Five lines enter a robot's forearm through an opening in its belly: cables of 8, 7 and 7 mm and two air hoses of 6 mm. The opening is 50 x 38 mm with 5 mm corners, through a cast wall more than 10 mm thick. Something must hold the lines there, so that the elbow's bending neither drags them along nor rubs them on the casting. The lines carry their plugs already when they are drawn in, so they can't be threaded through closed holes. The place is dry, with some grease about. 300 are needed each year.

A soft block that fills the opening keeps the lines off the metal and grips them at once. NBR stands the grease. I cut it from 10 mm sheet by laser, 50 x 38 mm with 5 mm corners, so no mould is needed, and it is glued in.

The five holes lie on a ring of 9 mm radius, each 0.5 mm smaller than its line, which gives the grip without crushing an air hose. Between the two largest holes 3.6 mm of rubber is left.

A slit of 0.6 mm runs from each hole straight out to the edge. The fitter opens it and lays the line in sideways, plug and all. Once the block is in the opening, the casting keeps the slits shut.

The part in build123d (millimetres):

```python
"""Belly liner."""

import math
from build123d import *

def polar(r, angle, centre=(0, 0)):
    return (centre[0] + r * math.cos(math.radians(angle)), centre[1] + r * math.sin(math.radians(angle)))


def ring(r, count, start=0):
    return [polar(r, start + 360 * k / count) for k in range(count)]


BELLY_HOLE = (58, 108, 19)  # from x, to x, half width of the cables' way in
WRIST_LINES, LINER_RING, LINER_THICK, LINER_GRIP, SLIT = (8, 7, 7, 6, 6), ring(9, 5), 10, 0.5, 0.6
long = BELLY_HOLE[1] - BELLY_HOLE[0]
wide = 2 * BELLY_HOLE[2]
r = 5

with BuildPart() as liner:
    with BuildSketch():
        RectangleRounded(long, wide, r)
        for d, spot in zip(WRIST_LINES, LINER_RING):
            with Locations(Location(spot, math.degrees(math.atan2(spot[1], spot[0])))):
                Circle((d - LINER_GRIP) / 2, mode=Mode.SUBTRACT)
                Rectangle(long, SLIT, align=(Align.MIN, Align.CENTER), mode=Mode.SUBTRACT)
    extrude(amount=LINER_THICK)

result = liner.part
```
